Floor for the middle battery bay of a tracked carrier's welded body. Datum: the bay's front inner corner.

- The bay is bounded by two steel fork pockets, front and rear, whose facing sides must end up 640 mm apart. This part sets that distance.
- Across, it runs from a girder to the side wall, 323 mm away.
- Three batteries of 30 kg stand in a steel frame of 615 x 284 mm, centred lengthwise with its middle 148 mm from the girder. The frame is welded on.
- Below the outer edge, two stop pads 80 mm long are welded on, centred 125 and 535 mm from the front.
- Rain and wash water must run out when the body tips either way.
- Allow for jolts of three times the weight. Needed: 120 a year.

The piece closes the bay and also acts as a gauge for the fork pockets, so its length matters more than its strength. A laser-cut rectangle of S355, 640 x 323 mm, holds the pockets apart while the body is welded, with no separate jig piece.

It is 4 mm thick. Three batteries weigh 883 N. Spread across the 323 mm span this gives 883 x 323 / 8 / 1,707 mm³ = 21 MPa, or 63 MPa in a jolt, without counting the frame's stiffness.

Two 14 mm drains lie near the outer corners, 20 mm from the front and rear edges, so one is at the low end whichever way the body pitches. They are 16 mm from the wall, which puts them in the strip that the battery frame leaves free, and beyond the ends of the stop pads.

CAD program (CadQuery, mm):

```python
"""Battery floor.

x runs to the rear from the body's middle, y outward from its centre line, and z up from the top of its rim.
The bay's front inner corner is at x = -355, y = 142, and the floor's underside at z = -322.
"""

import cadquery as cq

BODY_Y, BODY_Z, WALL_T, FLOOR_T = 470, -322, 5, 4
INSIDE_Y = BODY_Y - WALL_T
KEEL_IN = 132
KEEL_T = 10
KEEL_OUT = KEEL_IN + KEEL_T
POCKET = (180, 80, 5)
POCKET_X = (-445, 375)
WEEP_HOLE = 14

POCKET_EDGES = [x + k * POCKET[0] / 2 for x in POCKET_X for k in (-1, 1)]
WEEP_Y = INSIDE_Y - 16
x0, x1 = POCKET_EDGES[1:3]
y0 = KEEL_OUT
y1 = INSIDE_Y
holes = [(x0 + 20, WEEP_Y), (x1 - 20, WEEP_Y)]

plate = (
    cq.Workplane("XY", origin=(x0, y0, BODY_Z))
    .box(x1 - x0, y1 - y0, FLOOR_T, centered=False)
    .faces(">Z")
    .workplane(origin=(0, 0, 0))
    .pushPoints(holes)
    .hole(WEEP_HOLE)
)

result = plate
```
